Hands must be kept off a pump's moving rod, from the front and both sides, by a guard that shows leakage, needs a tool to remove and lets the barrel above breathe 0.8 l/s (200 a year). From the centre of the lower plate's top face (x right, y rearwards, z up), that plate is 120 mm square and 16 thick, with M5 threads in its front at x ±20, z −8, and screw heads on its right side that reach x 66.5, y ±14 and z −3.4; the upper plate, also 120 wide, begins at z 130, and a rear guard's brim at y 23 has slots 4 wide and 81 high, centred on x ±67, z 64. It has to come out past a frame rail at y −110 and through a door opening 140 mm wide, whose top is at z 80.

Leakage should be visible with the guard in place, so it is clear polycarbonate, 2 mm thick, cut on a router, since a laser would char its edges, and bent hot into a U.

The U is 136 mm wide, which passes the 140 mm opening. Its legs stand 6 mm outside the plates' sides: the barrel breathes through these slots, which are too narrow for a finger. The legs run from z −1, just above the screw heads, to 1 mm under the upper plate.

Only the front is fixed. A tab 64 mm wide hangs over the lower plate's edge, with two 5.5 mm holes for M5 screws. At the rear each leg ends in a tongue 9 mm long and 80 mm high, which the brim's slot holds without a screw.

The depth of 84 mm follows from the way out. The guard comes forward up to 48 mm, to the rail, and must then sink at least 49 mm to pass under the opening's top. By then its tongues have moved from y 31 to y −17, clear of the screw heads.

CAD program (CadQuery, mm):

```python
"""Rod guard. A clear U which, with the rear guard, shuts the rod in all round. It takes a spanner to free it, and comes out through the door.
The origin is the centre of the lower plate's underside, 16 below its top face."""

import cadquery as cq

CLEAR = {3: 3.4, 4: 4.5, 5: 5.5, 6: 6.6, 8: 9, 10: 11}
SPACER_L = 130
MOUNT_W = 120
MOUNT_T = 16
GUARD_W, GUARD_DEPTH, GUARD_T, GUARD_R = 136, 84, 2, 4  # the barrel breathes through slots 6 wide along its legs
GUARD_Z, GUARD_H, GUARD_TAB_W = MOUNT_T - 1, SPACER_L, 64  # its legs begin over the screw heads on the lower plate's right side
GUARD_SCREWS = [(side * 20, MOUNT_T / 2) for side in (-1, 1)]
TONGUE_H = 80
TONGUE_L = 9
TONGUE_AT = cq.Vector((GUARD_W - GUARD_T) / 2, GUARD_DEPTH - GUARD_T - MOUNT_W / 2, GUARD_Z + GUARD_H / 2)
RAIL_THREAD = 5


def channel(width, depth, height, t, r):
    """A folded U: its back lies on the x axis, and its legs point along y."""
    inside = (
        cq.Workplane("XY", origin=(0, t, 0))
        .box(width - 2 * t, depth - t, height, centered=(True, False, False))
        .edges("|Z and <Y")
        .fillet(r)
    )
    return (
        cq.Workplane("XY")
        .box(width, depth, height, centered=(True, False, False))
        .edges("|Z and <Y")
        .fillet(r + t)
        .cut(inside)
    )


front = -MOUNT_W / 2 - GUARD_T
guard = channel(GUARD_W, GUARD_DEPTH, GUARD_H, GUARD_T, GUARD_R).translate((0, front, GUARD_Z))

tab = cq.Workplane("XY", origin=(0, front, 0)).box(GUARD_TAB_W, GUARD_T, GUARD_Z, centered=(True, False, False))
guard = guard.union(tab).edges("|Y and <Z").fillet(GUARD_R)

tongues = (
    cq.Workplane("XY", origin=(0, TONGUE_AT.y, TONGUE_AT.z))
    .pushPoints([(-TONGUE_AT.x, 0), (TONGUE_AT.x, 0)])
    .box(GUARD_T, TONGUE_L, TONGUE_H, centered=(True, False, True))
)
guard = guard.union(tongues).edges("|X and >Y").fillet(GUARD_R)

screw_holes = (
    cq.Workplane("XZ", origin=(0, -MOUNT_W / 2, 0))
    .pushPoints(GUARD_SCREWS)
    .circle(CLEAR[RAIL_THREAD] / 2)
    .extrude(GUARD_T)
)
result = guard.cut(screw_holes)
```
